First gear of a small drive: it sits on the motor's shaft and turns a 44-tooth steel wheel.

From the motor's mounting face:
- shaft 2.3 mm in diameter, plain, ending at 12 mm;
- a fixed boss round the shaft, 10 mm across, up to 2 mm;
- the wheel's teeth from 2.8 to 6.8 mm, module 0.5, 20 degrees, profile shift -0.3, with its axis 14.5 mm from the shaft.

The motor runs free at 22,000 rpm and is held to 0.019 N m in a stall. It reverses often. The gearbox is open inside, greased once.

The gear goes on before the motor is fitted, so it must pass the 10.1 mm hole in the motor's plate. The shaft's rear end can be supported. There is no gauge for its depth, so the part itself should set that. We make 20 a year.

A 14.5 mm centre distance at module 0.5 means 58 teeth in all, so this gear has 14. At 20 degrees that few would be undercut; a shift of +0.3 prevents it, and the wheel's -0.3 keeps the centres where they are.

The load is small: 0.019 N m at 3.5 mm radius is 5.4 N on a tooth. Free-cutting brass is enough, hobs cleanly and runs well against steel. The teeth are 6 mm wide, from 2.3 to 8.3 mm, and so overlap the wheel on both sides.

A plain shaft leaves a press fit. The bore is reamed to 2.28 mm, 0.02 under the shaft, with a small lead-in. Beyond the teeth a 5.5 mm boss, smaller than the tooth roots so that the hob can run out over it, brings the length to 9.7 mm. A flat ram pushes until it meets the shaft's end. The gear then stands 0.3 mm clear of the motor's boss, with no gauge.

CAD program (CadQuery, mm):

```python
"""Motor pinion. Pressed on the bare motor, with the shaft's rear end on the anvil, until the flat ram meets the shaft: its boss sets its place.
z = 0 is the toothed end, 2.3 mm in front of the motor's mounting face; z points away from the motor."""

import math
import cadquery as cq


def sind(angle):
    return math.sin(math.radians(angle))


def cosd(angle):
    return math.cos(math.radians(angle))


def tand(angle):
    return math.tan(math.radians(angle))


def polar(start, length, angle):
    return start[0] + length * cosd(angle), start[1] + length * sind(angle)


PRESS = 0.02  # interference in metal
MOTOR_GEAR = (0.5, 14, 0.3)
BACKLASH = 0.06
MOTOR_PINION_W = 6
MOTOR_SHAFT = 2.3
MOTOR_SHAFT_L = 12
MOTOR_BOSS_H = 2
MOTOR_PINION_BORE = MOTOR_SHAFT - PRESS
MOTOR_PINION_X, MOTOR_PINION_BOSS = MOTOR_BOSS_H + 0.3, 5.5
MOTOR_PINION_L = MOTOR_SHAFT_L - MOTOR_PINION_X


def gear_outline(module, teeth, shift):
    """Involute teeth of 20 degrees, the first on x."""
    pitch = module * teeth / 2
    base, tip, root = pitch * cosd(20), pitch + module * (1 + shift), pitch - module * (1.15 - shift)
    unwound = lambda r: math.tan(math.acos(base / r)) - math.acos(base / r)
    half = lambda r: math.degrees((math.pi / 2 + 2 * shift * tand(20) - BACKLASH / module) / teeth + unwound(pitch) - unwound(max(r, base)))
    at = lambda r, way, k: polar((0, 0), r, 360 * k / teeth + way * half(r))
    start = max(base, root)
    radii = [start + (tip - start) * k / 4 for k in range(5)]
    outline = cq.Workplane("XY").moveTo(*at(root, -1, 0))
    for k in range(teeth):
        if root < base:
            outline = outline.lineTo(*at(base, -1, k))
        outline = (
            outline.spline([at(r, -1, k) for r in radii[1:]], includeCurrent=True)
            .threePointArc(at(tip, 0, k), at(tip, 1, k))
            .spline([at(r, 1, k) for r in radii[-2::-1]], includeCurrent=True)
        )
        if root < base:
            outline = outline.lineTo(*at(root, 1, k))
        outline = outline.threePointArc(at(root, 0, k + 0.5), at(root, -1, k + 1))
    return outline.close()


result = (
    gear_outline(*MOTOR_GEAR)
    .extrude(MOTOR_PINION_W)
    .union(cq.Workplane("XY").circle(MOTOR_PINION_BOSS / 2).extrude(MOTOR_PINION_L))
    .cut(cq.Workplane("XY").circle(MOTOR_PINION_BORE / 2).extrude(MOTOR_PINION_L))
    .faces("<Z")
    .edges(cq.selectors.RadiusNthSelector(0))
    .chamfer(0.3)
)
```
